A grinding head floats in a ring, and I need the fork that holds this ring. Datum is the float's centre, with z pointing back, away from the wall.

The ring's two ears have outer faces 361 mm to each side. The fork pivots there on 40 mm bronze trunnions, with a 3 mm washer on each face and 0.2 mm of play. The ring reaches back to z 220. Stop blocks on the ears must meet the fork's edges, 55 mm from the pivot line, at 10 degrees. Behind the ring a motor reaches z 366 when tilted.

At z 420 the fork bolts to a plate, 240 by 220 mm, with four M10 bolts at ±66 mm toward the ears and ±95 mm across. Springs push the fork back with 1,270 N at 150 mm to each side, each time on a bar whose two ribs are welded to the inside of the arm; grinding pushes the ring back with 1,500 N. The head weighs 100 kg. Dusty and wet; 150 a year.

The trunnions need two arms that stay parallel, so I bend the fork from a single 15 mm S355MC plate rather than weld up its corners. The bends have an inner radius of 20 mm: ordinary S355 this thick asks for 35 to 40 mm and may crack, but S355MC may be bent to a radius of its own thickness.

The arms are 110 mm wide, which puts their edges 55 mm from the pivot line for the stop blocks. They start 364.2 mm from the centre, beyond washer and play, and run straight to z 231, past the ring. Then they bend and slope in to the base. Its underside at z 405 leaves 39 mm to the tilted motor.

The springs bend each arm with 1,270 × (372 − 150) mm = 282 N m, or 68 MPa on 110 × 15 mm. Pressing on the wall relieves this; the head's weight, sideways, can add about 50 MPa.

The base widens to 220 mm, because the bolts lie outside the arms' width. Both eyes are reamed in line after bending and after the ribs are welded on, which pulls the arms, so that the trunnions share one axis.

CAD program (CadQuery, mm):

```python
"""Gimbal fork."""

from math import atan2, pi, tan
import cadquery as cq

M10 = 10
CLEAR = {M10: 11}
DRUM_R = 335
EAR_W = 110
EAR_T = 10
GIMBAL_R = DRUM_R + 16
TRUNNION_D = 40
TRUNNION_PLAY = 0.2
GIMBAL_SHIM = (70, 40.5, 3)  # a bronze washer on each side of each eye, picked from 1 to 5 to suit the weldments
GIMBAL_GAP = GIMBAL_SHIM[2] + TRUNNION_PLAY
FORK_IN = GIMBAL_R + EAR_T + GIMBAL_GAP
FORK_T, FORK_KNEE, FORK_BASE, FORK_FLAT, FORK_BEND, FORK_PLATE = 15, 250, 420, 115, 20, (240, 220, 10)
FORK_FLANGE, FORK_BOLTS = 164, [(a * 66, b * 95) for a in (1, -1) for b in (1, -1)]  # the fork comes off its plate at these four bolts, with the head


def mirrored(half):
    return half + [(-x, y) for x, y in half[::-1]]


def arch(half, radius):
    """A solid arch as wide as the ears, with its bends rounded."""
    return (
        cq.Workplane("XZ")
        .polyline(mirrored(half))
        .close()
        .extrude(EAR_W / 2, both=True)
        .edges("|Y and (not <Z)")
        .fillet(radius)
    )


FORK_OUT = FORK_IN + FORK_T
slope = atan2(FORK_BASE - FORK_KNEE, FORK_OUT - FORK_FLAT)
knee_in = FORK_KNEE - FORK_T * tan((pi / 2 - slope) / 2)
flat_in = FORK_FLAT - FORK_T * tan(slope / 2)

# the folded sheet
outside = arch([(FORK_OUT, 0), (FORK_OUT, FORK_KNEE), (FORK_FLAT, FORK_BASE)], FORK_BEND + FORK_T)
inside = arch([(FORK_IN, 0), (FORK_IN, knee_in), (flat_in, FORK_BASE - FORK_T)], FORK_BEND)
fork = outside.cut(inside)

# round ears, bored for the trunnions
ear = cq.Workplane("YZ", origin=(FORK_IN, 0, 0)).circle(EAR_W / 2).extrude(FORK_T)
trunnions = cq.Workplane("YZ").circle(TRUNNION_D / 2).extrude(FORK_OUT, both=True)
fork = fork.union(ear).union(ear.mirror("YZ")).cut(trunnions)

# the flange and its bolt holes
flange = (
    cq.Workplane("XY", origin=(0, 0, FORK_BASE))
    .rect(FORK_FLANGE, FORK_PLATE[1])
    .extrude(-FORK_T)
    .edges("|Z")
    .fillet(15)
)
bolts = cq.Workplane("XY").pushPoints(FORK_BOLTS).circle(CLEAR[M10] / 2).extrude(FORK_BASE)

result = fork.union(flange).cut(bolts)
```
